Design the shaft on which the balance arm's bottom link swings under the lever.

Datum: the front face of the first bearing, distances positive to the rear.
- Link: its rear face is at -4. It has a recess 84 mm across and 7 deep, with six M6 threads on a 66 mm circle, and a 20 mm hole on the axis.
- Two ball bearings, 40 × 68 × 15, at 0 to 15 and 25 to 40, with a spacer between. They are already in the lever when the shaft slides in.
- Encoder ring, bore 40, from 40 to 48.
- Brake hub, bore 40, from 48 to 93, with a 12 × 8 × 36 parallel key. It holds 100 N m.
- An M40 × 1.5 lock nut, 9 wide, clamps the stack. A locking patch in its thread secures it, so the shaft needs no slot for a tab washer.

The link and its weights are about 100 kg, centred 95 mm in front of the datum. A rear link lifts it with up to 750 N, 75 mm behind the datum. Two 3.5 mm motor leads pass along the axis.

The overhung 100 kg bends the shaft with 981 N × 0.095 m = 93 N m, and the rear link adds 750 N × 0.075 m = 56 N m. At 40 mm outside and 20 mm bore the section modulus is 5,890 mm³, so the stress is only 25 MPa. The bearings and brake set the diameter, not strength. The bore carries the leads.

I turn it from C45 bar. The 84 mm flange is 7 mm thick, fills the link's recess and centres the shaft there. Six countersunk holes let the screws go in from the bearing side and lie flush. A 47 mm shoulder, 4 mm long, bridges the gap to the first inner ring.

The journal is ground to h5, because the shaft must slide through bearings already fitted. The keyway is milled 5 mm deep from 51 to 87. At 100 N m the key sees 5 kN, about 69 MPa on its side in the hub. A relief ends the journal before the M40 thread.

The part in OpenSCAD (millimetres):

```openscad
// Knee shaft.

$fn = 180;

LEVER_FRONT = 160;
KNEE_SEAT = 200;
FLANGE_PCD = 66;
M = 6;
CLEAR = 6.6;
SUNK_HEAD = 2.24;
LOCK_NUT = 9;  // DIN 981
BRAKE_LENGTH = 40;
KEY_WIDTH = 12;  // DIN 6885
KEY_DEPTH = 5;  // in the shaft
ENCODER_T = 8;
SLIDING = -0.005;

SHAFT = 40;
BORE = 20;
FLANGE = 83.97;
FLANGE_T = 7;
FLANGE_CHAMFER = 0.5;
SHOULDER = 4;
SHOULDER_D = 47;
RELIEF_D = SHAFT - 2.4;
END_CHAMFER = 1.2;

// From the mounting face to the armature's outer face.
BRAKE_STACK = ENCODER_T + BRAKE_LENGTH + 5;
KNEE_CLAMP = KNEE_SEAT - LEVER_FRONT + BRAKE_STACK;
SHAFT_END = KNEE_CLAMP + LOCK_NUT + 2;
KEY_CENTRE = KNEE_CLAMP - 24;
KEY_LENGTH = 36;

eps = 0.01;

// Revolves (diameter, z) corners about z.
module turned(profile) {
    rotate_extrude()
        polygon([for (c = profile) [c[0] / 2, c[1]]]);
}

// A countersunk screw's hole, with its head flush at z = 0.
module sunk(depth) {
    head = SUNK_HEAD * M;
    turned([
        [0, eps],
        [head, eps],
        [head, 0],
        [CLEAR, (CLEAR - head) / 2],
        [CLEAR, -depth - eps],
        [0, -depth - eps]
    ]);
}

module keyway(d, centre, length) {
    translate([d / 2 - KEY_DEPTH, 0, centre])
        rotate([90, 0, 90])
            linear_extrude(KEY_DEPTH + 1)
                hull()
                    for (side = [-1, 1])
                        translate([0, side * (length - KEY_WIDTH) / 2])
                            circle(d = KEY_WIDTH);
}

// A 40 shaft whose flange is screwed on from the bearing's side; z = 0 at the first bearing.
module flanged_shaft() {
    back = -SHOULDER - FLANGE_T;
    difference() {
        turned([
            [BORE, back],
            [FLANGE - 2 * FLANGE_CHAMFER, back],
            [FLANGE, back + FLANGE_CHAMFER],
            [FLANGE, -SHOULDER - FLANGE_CHAMFER],
            [FLANGE - 2 * FLANGE_CHAMFER, -SHOULDER],
            [SHOULDER_D, -SHOULDER],
            [SHOULDER_D, 0],
            [SHAFT + SLIDING, 0],
            // The journal ends in a relief and a lock nut's thread; the nut bears at z = KNEE_CLAMP.
            [SHAFT + SLIDING, KNEE_CLAMP - 4],
            [RELIEF_D, KNEE_CLAMP - 4],
            [RELIEF_D, KNEE_CLAMP - 1],
            [SHAFT, KNEE_CLAMP - 1],
            [SHAFT, SHAFT_END - END_CHAMFER],
            [SHAFT - 2 * END_CHAMFER, SHAFT_END],
            [BORE, SHAFT_END]
        ]);
        for (k = [0 : 5])
            rotate([0, 0, 60 * k])
                translate([FLANGE_PCD / 2, 0, -SHOULDER])
                    sunk(FLANGE_T);
    }
}

difference() {
    flanged_shaft();
    keyway(SHAFT, KEY_CENTRE, KEY_LENGTH);
}
```
